Needed: the fixed base of a small six-axis arm that handles cups in a kiosk. It houses the first joint's drive and stands in view. Heights are from the underside of its foot.

- It stands on a steel plate with a 116.4 mm hole, four M8 threads on a 142 mm circle at 45°, and a 6 mm pin, 5 mm proud, 71 mm to the right.
- The drive comes in from above. Its 115 mm flange rests at 107.5 mm and is held by twelve M4 x 20 screws on a 102 mm circle, of which 8 mm is left for thread. Its round body below is 93.96 mm across and must be centred; its leads hang to 2 mm below the foot.
- The turning link's rubber seal, 120 mm across, runs on the top end at 126.5 mm.
- An M16 x 1.5 panel socket faces the customer, its axis at 32.5 mm.
- Peak load 157 N m, tipping or twisting. Wiped daily. 200 a year.

Everything that matters is round and on one axis, so I turn the base from thick 6061 tube. A barrel of 122 mm stands on a 160 x 10 mm foot, and a 116 mm spigot below centres it in the plate within 0.2 mm.

Inside, a ring 9 mm thick does two jobs. Its 94 mm bore centres the drive's body with 0.02 mm a side, and its top is the shoulder for the flange, with the twelve M4 threads in it. Below it the bore opens to 110 mm for the leads and leaves a 6 mm wall. Above it 116 mm clears the flange, and the 3 mm rim left is the seal's track.

A panel socket can't seat on a round barrel, so a 25 mm flat is milled 1.5 mm deep, which leaves 4.5 mm of wall for its thread. The pin sets the angle; its hole is 6.2 mm, which with the spigot's play takes up 0.3 mm of error in the pin's place. White powder coat stands up to wiping. It is about 0.08 mm thick and would close the 0.02 mm round the drive, so the inside, the threads, the pin's hole, the top end, the spigot and the foot's underside are masked and stay bare.

The part in FreeCAD (millimetres):

```python
"""Arm base. The foot's underside is at z = -110.5, the shoulder for the drive's flange at z = -3, and the customer toward -y."""

import math
import FreeCAD as App
import Part
from FreeCAD import Vector

CLEARANCE = {3: 3.4, 4: 4.5, 5: 5.5, 6: 6.6, 8: 9, 10: 11}
FOOT_D, FOOT_T, FOOT_PCD, FOOT_PILOT, DOWEL_D = 160, 10, 142, 116, 6
DOWEL_PLAY = DOWEL_D + 0.2
UP = Vector(0, 0, 1)
DOWN = Vector(0, 0, -1)


def circle(radius, count, start=0):
    return [(radius * math.cos(math.radians(a := start + 360 * k / count)), radius * math.sin(math.radians(a))) for k in range(count)]


def section(outer, inner):
    """Half section of a turned piece from its outer and inner lines of (radius, z), both rising."""
    points = [Vector(r, 0, z) for r, z in [*outer, *inner[::-1]]]
    return Part.Face(Part.makePolygon(points + points[:1]))


def bore(diameter, depth, point, direction=DOWN):
    """A hole that goes down from the point only."""
    return Part.makeCylinder(diameter / 2, depth, point, direction)


class Size:
    """One size of joint. z runs toward the output, from 3 above the base's shoulder."""

    def __init__(self, od, pcd, n, screw, body, outz, om):
        self.pcd, self.n, self.screw = pcd, n, screw
        self.room, self.barrel, self.can = od + 1, od + 7, body + 4
        self.front, self.top = outz - 5, outz + 8  # housing's end, flange's face
        self.floor = self.barrel / 2 + om + 0.5  # from the axis to the floor of the neck's socket


SEAT = -3
LAND = -12
LARGE = Size(od=115, pcd=102, n=12, screw=4, body=90, outz=21, om=4)
SHOULDER_H = 205
BASE_SOCKET_Z = -78
BASE_SOCKET_D = 16
BASE_SOCKET_FACE = 25
BASE_SOCKET_SEAT = LARGE.barrel / 2 - 1.5
BASE_FOOT = LARGE.top + LARGE.floor - SHOULDER_H  # the foot's underside


def seat_line(s):
    """The bores that take a cartridge, rising from the land's rear."""
    land, room = s.can / 2, s.room / 2
    return [(land, LAND), (land, SEAT - 0.5), (land + 0.5, SEAT), (room, SEAT), (room, s.front)]


def base_lines():
    s, foot, r = LARGE, BASE_FOOT, LARGE.barrel / 2
    outer = [(FOOT_PILOT / 2 - 0.8, foot - 7), (FOOT_PILOT / 2, foot - 6.2), (FOOT_PILOT / 2, foot), (FOOT_D / 2, foot), (FOOT_D / 2, foot + FOOT_T - 1), (FOOT_D / 2 - 1, foot + FOOT_T),
             (r + 2, foot + FOOT_T), (r, foot + FOOT_T + 2), (r, s.front - 0.5), (r - 0.5, s.front)]
    return outer, [(FOOT_PILOT / 2 - 3, foot - 7), (FOOT_PILOT / 2 - 3, LAND), *seat_line(s)]


BASE_SOCKET = Vector(0, -BASE_SOCKET_SEAT, BASE_SOCKET_Z)

part = section(*base_lines()).revolve(Vector(0, 0, 0), UP, 360)
part = part.cut([bore(LARGE.screw, SEAT - LAND, Vector(x, y, SEAT)) for x, y in circle(LARGE.pcd / 2, LARGE.n)])
part = part.cut(Part.makeCylinder(BASE_SOCKET_FACE / 2, 3, BASE_SOCKET, Vector(0, -1, 0)))
part = part.cut(bore(BASE_SOCKET_D, 8, BASE_SOCKET, Vector(0, 1, 0)))
foot_top = BASE_FOOT + FOOT_T
holes = [bore(CLEARANCE[8], FOOT_T, Vector(x, y, foot_top)) for x, y in circle(FOOT_PCD / 2, 4, 45)]
holes.append(bore(DOWEL_PLAY, FOOT_T, Vector(FOOT_PCD / 2, 0, foot_top)))
part = part.cut(holes)

result = part
Part.show(result)
```
